Cables to the moving motors of a dry, indoor gantry run at 200 mm/s through two chains, of 46 and 28 identical links, and 300 gantries a year need 22,200 of them. Each link hinges on the next, or on an end piece with the same hinge, and guides up to two 3.8 mm cables that are pulled through the fitted chain; it may bend one way only, to a pivot radius of at least 30 mm, and the free upper run has to carry itself and its cables. One chain lies on the edge of a beam, where it must touch neither the guide block, which passes level with that edge from 6.9 mm beside the chain's middle outward, nor the carriage, which stands 4 mm higher from 16.5 mm outward.

With 22,200 links a year a mould pays, and PA6 is tough enough to snap together.

A pitch of 19 mm and 36° at each hinge give a radius of 19 / (2 sin 18°) = 30.7 mm. The inner leaves set both limits: the square halves of their ends meet when the chain is straight, so the upper run carries itself, and those that lean 18° stop the bend.

Each cheek has two 2 mm leaves, and a 5 mm pin fills the next link's outer leaf. A ramp on the pin and a groove 1 mm deep lead it in, so the leaf springs 1 mm instead of 2.

Cables enter endwise, so fixed 2.5 mm bars close the link and leave 20 x 15 mm inside. An 11 mm wide skid lifts the link 1 mm over the guide block and stays beside it.

The mould opens along the cable, with 0.6° of draft; two slides form the cheeks' outsides.

The model, in FreeCAD:

```python
"""Chain link. From socket to pin along x. The inner leaves' square ends hold the chain straight; their leaning ends stop its bend towards +z."""

import math
import FreeCAD as App
import Part
from FreeCAD import Vector

LINK_PITCH, LINK_H, LINK_W, LINK_INSIDE, LINK_BAR = 19, 20, 28, 20, 2.5
LINK_TURN = 36
LINK_R, LEAF = LINK_H / 2, (LINK_W - LINK_INSIDE) / 4
LEAN = LINK_R * math.tan(math.radians(LINK_TURN / 2))  # of the faces that meet at the least radius
INNER_BAR, OUTER_BAR = (3.5, 15), (3, 11)  # their ends, from the socket
SKID, SKID_W, SKID_H = (6, 11), 11, 1  # the chain lies on skids, so that the guide block passes under it
PIVOT = LINK_R + SKID_H
LINK_PIN, LINK_HUB, LINK_PLAY, DRAFT = 5, 5, 0.2, 0.6  # inside the hinge
LINK_SNAP = 1  # a groove leads the pin to its socket, so that the leaves spring only this far, at 3% strain


def drafted(start, end, width, height, z=0, draft=-DRAFT):
    """A block along x that widens from its start, or narrows."""
    growth = -abs(end - start) * math.tan(math.radians(draft))
    sections = []
    for x, grow in ((start, 0), (end, growth)):
        y, h = width / 2 + grow, height / 2 + grow
        sections.append(Part.makePolygon([Vector(x, -y, z - h), Vector(x, y, z - h), Vector(x, y, z + h),
                                          Vector(x, -y, z + h), Vector(x, -y, z - h)]))
    return Part.makeLoft(sections, True, True)


def link_room():
    """The room between a link's cheeks, with draft from the middle towards both ends."""
    return [drafted(start, way * 2 * LINK_PITCH, width, 3 * LINK_H)
            for start, way, width in ((LINK_PITCH / 2, 1, LINK_INSIDE), (LINK_PITCH / 2, -1, LINK_INSIDE), (0, -1, LINK_W - 2 * LEAF))]


def pin_grooves():
    return drafted(0, -2 * LINK_PITCH, LINK_W - 2 * LINK_SNAP, LINK_PIN + 2 * LINK_PLAY)


def chain_cheeks(inner, outer, pin):
    """Both cheeks of a link: the outer leaf with its socket at x = 0, the inner leaf with its pin at x = pin."""
    inside = -LINK_INSIDE / 2
    middle = inside - LEAF
    outwards = Vector(0, -1, 0)

    points = [Vector(x, middle, z) for x, z in outer]
    round_end = Part.Arc(points[-1], Vector(-LINK_R, middle, 0), points[0]).toShape()
    profile = Part.Wire(Part.makePolygon(points).Edges + [round_end])
    outer_leaf = Part.Face(profile).extrude(outwards * LEAF)
    # the pin's play is taken up when the straight stops bear
    outer_leaf = outer_leaf.cut(Part.makeCylinder((LINK_PIN + LINK_PLAY) / 2, LEAF, Vector(LINK_PLAY / 2, middle, 0), outwards))

    points = [Vector(x, inside, z) for x, z in inner]
    inner_leaf = Part.Face(Part.makePolygon(points + points[:1])).extrude(outwards * LEAF)
    inner_leaf = inner_leaf.cut(Part.makeCylinder(LINK_HUB + LINK_PLAY, LEAF, Vector(0, inside, 0), outwards))

    cheek = outer_leaf.fuse(inner_leaf).cut(pin_grooves())

    cheek = cheek.fuse(Part.makeCylinder(LINK_HUB, LEAF, Vector(pin, inside, 0), outwards))
    pin_base = Vector(pin, middle + LINK_PLAY, 0)
    cheek = cheek.cut(Part.makeCylinder(LINK_R + LINK_PLAY, 2 * LEAF, pin_base, outwards))
    cheek = cheek.fuse(Part.makeCylinder(LINK_PIN / 2, LEAF + LINK_PLAY, pin_base, outwards))
    # ramp for the next link's leaf
    ramp = Part.makeBox(2 * LINK_PIN, LINK_PIN + 1, LEAF, Vector(-2 * LINK_PIN, -(LINK_PIN + 1) / 2, 0))
    tilt = App.Rotation(Vector(1, 0, 0), 90) * App.Rotation(Vector(0, 1, 0), 30)
    place = App.Placement(pin_base + Vector(LINK_PIN / 2, -LINK_PLAY / 2, 0), tilt)
    cheek = cheek.cut(ramp.transformed(place.toMatrix())).removeSplitter()

    return cheek.fuse(cheek.mirror(Vector(0, 0, 0), Vector(0, 1, 0)))


r, pitch, horn = LINK_R, LINK_PITCH, LINK_PITCH - LEAN - 1
inner = [(0, -r), (pitch, -r), (pitch, 0), (pitch - LEAN, r), (LEAN, r), (0, 0)]
outer = [(0, -r), (horn, -r), (horn, r), (0, r)]
link = chain_cheeks(inner, outer, pitch).cut(link_room())
for ends, width, z in ((INNER_BAR, LINK_INSIDE + LEAF, r - LINK_BAR / 2), (OUTER_BAR, LINK_INSIDE + LEAF, LINK_BAR / 2 - r),
                       (SKID, SKID_W, LINK_BAR / 2 - PIVOT)):
    link = link.fuse([drafted(pitch / 2, end, width, LINK_BAR, z, DRAFT) for end in ends])
link = link.cut([Part.makeBox(4.5, 2, 2, Vector(sum(OUTER_BAR) / 2 - 4.5 / 2, s * LINK_W / 2 - 1, -r)) for s in (-1, 1)])

result = link.removeSplitter()
Part.show(result)
```
